One hand-turned part must keep two drone batteries from sliding out backwards, and free both with a quarter turn.

Datum: the pivot axis, on the rear face of the wall between the batteries.

- The batteries' rear faces lie practically level with this face and leave a 15 mm gap, centred on the pivot.
- Pivot: a shoulder screw, 5 mm across and 6 mm long, head 9 mm across and 4 mm high.
- Two stop keys stand 1.8 mm off the wall. They are opposite ring sectors, 6 to 11.4 mm in diameter and 45° wide, centred above and below the pivot.
- Each battery has a dimple 23 mm from the pivot, level with it. Bought M4 ball plungers, 9 mm long, drop into these.
- In a 3 g jolt each battery pushes with 40 N.

It lives outdoors and is worked with gloves. 20,000 a year.

A bar on a central pivot meets the need: across, it covers both batteries; upright, it hides in the gap. It is 14.1 mm wide at the middle, so it clears the 15 mm gap, and 58 mm long, so it reaches well past the dimples.

I mould it in PA6-GF30, 9 mm thick to hold the full length of the plungers. They screw into tapped holes at 23 mm.

The screw's seat is 5.9 mm thick under a 6 mm shoulder, so the bar turns freely with 0.1 mm of play. The head sinks 3 mm into a 10.4 mm pocket. On the wall side two curved recesses run over the stop keys and allow the quarter turn.

With 40 N at each tip, 29 mm out, the bored centre sees about 1.2 N m and 24 MPa, low for this nylon. Two pockets, open to the wall side, thin the arms so that they cool evenly.

CAD program (build123d, mm):

```python
"""Battery lock. Origin on its face toward the packs, z rearward, the bar along x."""

import math
from build123d import *

ADD = Mode.ADD
CUT = Mode.SUBTRACT
SIDES = (1, -1)
DRAFT = math.tan(math.radians(1))
LOCK_BAR = (58, 14)
LOCK_T = 9
LOCK_SEAT = 5.9
LOCK_KEY, LOCK_KEY_H, LOCK_KEY_ARC, LOCK_TURN = (6, 11.4), 1.8, 45, 90  # two stop keys on the wall between the batteries
DETENT_R = 23
DETENT_D = 4
DETENTS = [(s * DETENT_R, 0) for s in SIDES]


def both_sides(half):
    """A whole outline from its half at positive y."""
    return [*half, *[(x, -y, r) for x, y, r in reversed(half)]]


def oblong(length, width, radius=0, x=0, y=0):
    return [(x + u * length / 2, y + v * width / 2, radius) for u, v in ((1, 1), (-1, 1), (-1, -1), (1, -1))]


def neighbours(corners):
    """Each corner with its radius, and the directions of the sides that come and go."""
    points = [Vector(*c[:2]) for c in corners]
    for k, p in enumerate(points):
        yield p, (*corners[k], 0)[2], (p - points[k - 1]).normalized(), (points[(k + 1) % len(points)] - p).normalized()


def inset(corners, by):
    """An anticlockwise outline moved inward."""
    moved = []
    for p, r, a, b in neighbours(corners):
        q = p + Vector(-a.Y - b.Y, a.X + b.X) * (by / (1 + a.dot(b)))
        moved.append((q.X, q.Y, r and max(r - math.copysign(1, a.cross(b).Z) * by, 0.4)))
    return moved


def outline(corners, plane=Plane.XY):
    """The sketch of a polygon whose corners each have their own radius."""
    arcs = []
    for p, r, a, b in neighbours(corners):
        half = math.radians(a.get_angle(b)) / 2
        arcs.append([p - a * r * math.tan(half), p + (b - a).normalized() * r * (1 / math.cos(half) - 1), p + b * r * math.tan(half)] if r else [p])
    edges = []
    for arc, following in zip(arcs, arcs[1:] + arcs[:1]):
        if len(arc) == 3:
            edges.append(Edge.make_three_point_arc(*arc))
        edges.append(Edge.make_line(arc[-1], following[0]))
    return plane * Face(Wire(edges))


def lofted(sections, mode=ADD, plane=Plane.XY):
    """A straight loft through (height, outline) pairs."""
    return loft([outline(corners, plane.offset(h)) for h, corners in sections], ruled=True, mode=mode)


def drafted(corners, start, end, mode=ADD, plane=Plane.XY, slope=DRAFT):
    """An outline extruded from start to end, narrowing by the draft."""
    return lofted([(start, corners), (end, inset(corners, slope * abs(end - start)))], mode, plane)


def turned(profile, mode=ADD, plane=Plane.XY, arc=360):
    """A (diameter, height, corner radius) profile revolved about the plane's normal."""
    section = outline([(p[0] / 2, *p[1:]) for p in profile], Plane(plane.origin, plane.x_dir, -plane.y_dir))
    return revolve(section, Axis(plane.origin, plane.z_dir), arc, mode=mode)


def rounds(places, d, start, end, plane=Plane.XY, slope=0):
    """Round pins of diameter d at start, which widen by slope toward end."""
    length, way = abs(end - start), plane.z_dir * math.copysign(1, end - start)
    seats = [Plane(plane.from_local_coords((x, y, start)), plane.x_dir * 0.8 + plane.y_dir * 0.6, way) for x, y in places]
    return [Solid.make_cone(d / 2, d / 2 + slope * length, length, s) if slope else Solid.make_cylinder(d / 2, length, s) for s in seats]


def holes(places, d, start, end, plane=Plane.XY, slope=0):
    add(rounds(places, d, start, end, plane, slope), mode=CUT)


CENTRE = [(0, 0)]


def lock_sectors(inner, outer, low, high, start, arc, mode=ADD, plane=Plane.XY):
    """Two opposite sectors of a ring about the lock's axis."""
    for turn in (start, start + 180):
        turned([(inner, low), (outer, low), (outer, high), (inner, high)], mode, Plane(plane.location * Rot(0, 0, turn)), arc)


LOCK_OUTLINE = both_sides([(LOCK_BAR[0] / 2, 4.5, 3), (0, LOCK_BAR[1] / 2 + 0.2, 30), (-LOCK_BAR[0] / 2, 4.5, 3)])
drilled = True

with BuildPart() as lock:
    drafted(LOCK_OUTLINE, 0, LOCK_T)
    for s in SIDES:
        drafted(oblong(11, 6, 1.5, s * 13.5), -1, LOCK_T - 2, CUT)
    holes(DETENTS, DETENT_D if drilled else DETENT_D - 1.2, 0, LOCK_T)
    holes(CENTRE, 5.2, 0, LOCK_T)
    holes(CENTRE, 10.4, LOCK_SEAT, LOCK_T, slope=DRAFT)
    lock_sectors(4, LOCK_KEY[1] + 0.4, 0, LOCK_KEY_H + 0.3, -LOCK_KEY_ARC / 2 - 0.5, LOCK_TURN + LOCK_KEY_ARC + 1, CUT)

result = lock.part
```
